- Carries one end of a hose reel and its chain motor on a robot's deck, inside a cabinet.
- Datum: the reel's axis at the stand's inner face; u rearward, v up, w outward, mm.
- Deck at v −245, with two M6 nuts for the stand at u −173 and 132, w 32. The reel's rim, radius 238, turns 3.5 inside the inner face.
- Flange bearing on the inner face: its insert needs a 72 hole, two M10 bolts at u ±45.25.
- Motor on the inner face at u −236, v −156, 283.4 from the axis: 25 boss, four M5 screws on a 70 circle, one pair in line with the reel. Its 08B chain runs at w 28 and needs tensioning.
- A chain guard stands on two M5 spacers, 100 and 190 from the axis toward the motor.
- Limits: cabinet front u −285, hose guide u 174, blocks on the cabinet side w 49.
- Load: 135 N of reel weight, 330 N chain pull. The other end takes sideways load.
- 100 a year.

Bearing and motor belong on one plate, so that the chain's 330 N stays within it instead of passing through the deck. I cut a 6 mm web in 5052-H32 and fold one foot from it, with an inside radius of 9 mm, or 1.5 times the thickness.

The foot must turn outward. The rim passes 7 mm above the deck, and a 6 mm foot under it would leave 1 mm and no room for screw heads. It reaches w 44, short of the blocks, with two 6.6 mm holes.

The motor's boss and screws sit in slots that lie along the line to the reel and give 6 mm of travel, so the motor itself tensions the chain. Two M5 threads in the web take the guard's spacers.

The web's nose reaches forward to the motor and stops 4 mm short of the cabinet's front. A three-cornered window lightens the web below the bearing, behind the motor.

CAD program (FreeCAD, mm):

```python
"""Right reel stand. Backs the chain guard, and has slots in which the motor is set to tension the chain.
Drawn in its place on the robot, with x outward, y rearward and z up: the brief's datum lies at x 153, y 178, z 690."""

import math
import FreeCAD as App
import Part
from FreeCAD import Vector

SIDES = (-1, 1)
CLEAR = {3: 3.4, 4: 4.5, 5: 5.5, 6: 6.6, 8: 9.0, 10: 11.0}
DECK_Z = 445
REEL_X = 9
REEL_Y = 178
REEL_Z = 690
STAND_X, STAND_Y, STAND_T, STAND_FOOT, STAND_NOSE, STAND_HOLE = 144, (-15, 330), 6, 44, -103, 72
RIGHT_SCREWS = [(REEL_X + STAND_X + 32, y) for y in (5, 310)]
FLANGE_BEARING = (113, 84, 5.2, 90.5)
CHAIN_CENTRES, CHAIN_ANGLE = 283.4, 213.5
REEL_MOTOR = (REEL_Y + CHAIN_CENTRES * math.cos(math.radians(CHAIN_ANGLE)), REEL_Z + CHAIN_CENTRES * math.sin(math.radians(CHAIN_ANGLE)))
REEL_MOTOR_BOLTS = 70
CHAIN_TAKE_UP = 6
GUARD_POSTS = [(100, 0), (190, 0)]


def polar(r, degrees):
    return r * math.cos(math.radians(degrees)), r * math.sin(math.radians(degrees))


def circle_of(d, count, start=0):
    return [polar(d / 2, start + 360 * k / count) for k in range(count)]


CHAIN_LINE = App.Placement(Vector(REEL_Y, REEL_Z, 0), App.Rotation(Vector(0, 0, 1), CHAIN_ANGLE))  # x runs from the reel to its motor
GUARD_SCREWS = [(p.x, p.y) for p in (CHAIN_LINE.multVec(Vector(*at, 0)) for at in GUARD_POSTS)]
REEL_MOTOR_SCREWS = circle_of(REEL_MOTOR_BOLTS, 4, CHAIN_ANGLE)  # clear of the chain, so that a key reaches them

x, (front, rear), sill = REEL_X + STAND_X, STAND_Y, DECK_Z + 35
through = Vector(STAND_T, 0, 0)


def plate(points):
    """A plate as thick as the web and in its place, from (y, z) points."""
    corners = [Vector(x, *p) for p in points]
    return Part.Face(Part.makePolygon(corners + corners[:1])).extrude(through)


def holes(spots, d):
    return [Part.makeCylinder(d / 2, STAND_T, Vector(x, *spot), Vector(1, 0, 0)) for spot in spots]


def slot(spot, separation, d):
    """A slot through the web, along the chain."""
    centre, along, across = Vector(x, *spot), Vector(0, *polar(1, CHAIN_ANGLE)), Vector(0, *polar(1, CHAIN_ANGLE + 90))
    a, b = centre - along * (separation / 2), centre + along * (separation / 2)
    side, tip = across * (d / 2), along * (d / 2)
    edges = [
        Part.LineSegment(a - side, b - side).toShape(),
        Part.Arc(b - side, b + tip, b + side).toShape(),
        Part.LineSegment(b + side, a + side).toShape(),
        Part.Arc(a + side, a - tip, a - side).toShape(),
    ]
    return Part.Face(Part.Wire(edges)).extrude(through)


# web, down to the start of the bend
inner = 1.5 * STAND_T
outer = inner + STAND_T
bend_z = DECK_Z + outer
head = [(REEL_Y + y, REEL_Z + z) for y, z in ((80, 30), (38, 82), (-35, 82))]
toe = front + (STAND_NOSE - front) * outer / 30  # where the sloping edge under the nose meets the height of the bend
web = plate([(toe, bend_z), (rear, bend_z), (rear, sill), *head, (STAND_NOSE, REEL_MOTOR[1] + 55), (STAND_NOSE, DECK_Z + 30)])

# foot, with the bend
axis = Vector(x + outer, front, bend_z)
middle = Vector(-math.sqrt(0.5), 0, -math.sqrt(0.5))
p1 = Vector(x, front, bend_z)
p2 = Vector(x + outer, front, DECK_Z)
p3 = Vector(x + STAND_FOOT, front, DECK_Z)
p4 = Vector(x + STAND_FOOT, front, DECK_Z + STAND_T)
p5 = Vector(x + outer, front, DECK_Z + STAND_T)
p6 = Vector(x + STAND_T, front, bend_z)
profile = Part.Wire([
    Part.Arc(p1, axis + middle * outer, p2).toShape(),
    Part.LineSegment(p2, p3).toShape(),
    Part.LineSegment(p3, p4).toShape(),
    Part.LineSegment(p4, p5).toShape(),
    Part.Arc(p5, axis + middle * inner, p6).toShape(),
    Part.LineSegment(p6, p1).toShape(),
])
foot = Part.Face(profile).extrude(Vector(0, rear - front, 0))
stand = web.fuse(foot).removeSplitter()

window = plate([(10, sill), (rear - 35, sill), (250, REEL_Z - 60)])
window = window.makeFillet(16, [e for e in window.Edges if e.BoundBox.XLength > STAND_T / 2])

cuts = [window]
cuts += holes([(REEL_Y, REEL_Z)], STAND_HOLE)
cuts += holes([(REEL_Y + k * FLANGE_BEARING[3] / 2, REEL_Z) for k in SIDES], CLEAR[10])
cuts += [Part.makeCylinder(CLEAR[6] / 2, STAND_T, Vector(*spot, DECK_Z)) for spot in RIGHT_SCREWS]
cuts.append(slot(REEL_MOTOR, CHAIN_TAKE_UP, 26))
cuts += [slot((REEL_MOTOR[0] + y, REEL_MOTOR[1] + z), CHAIN_TAKE_UP, 6) for y, z in REEL_MOTOR_SCREWS]
cuts += holes(GUARD_SCREWS, 5)

result = stand.cut(cuts)
Part.show(result)
```
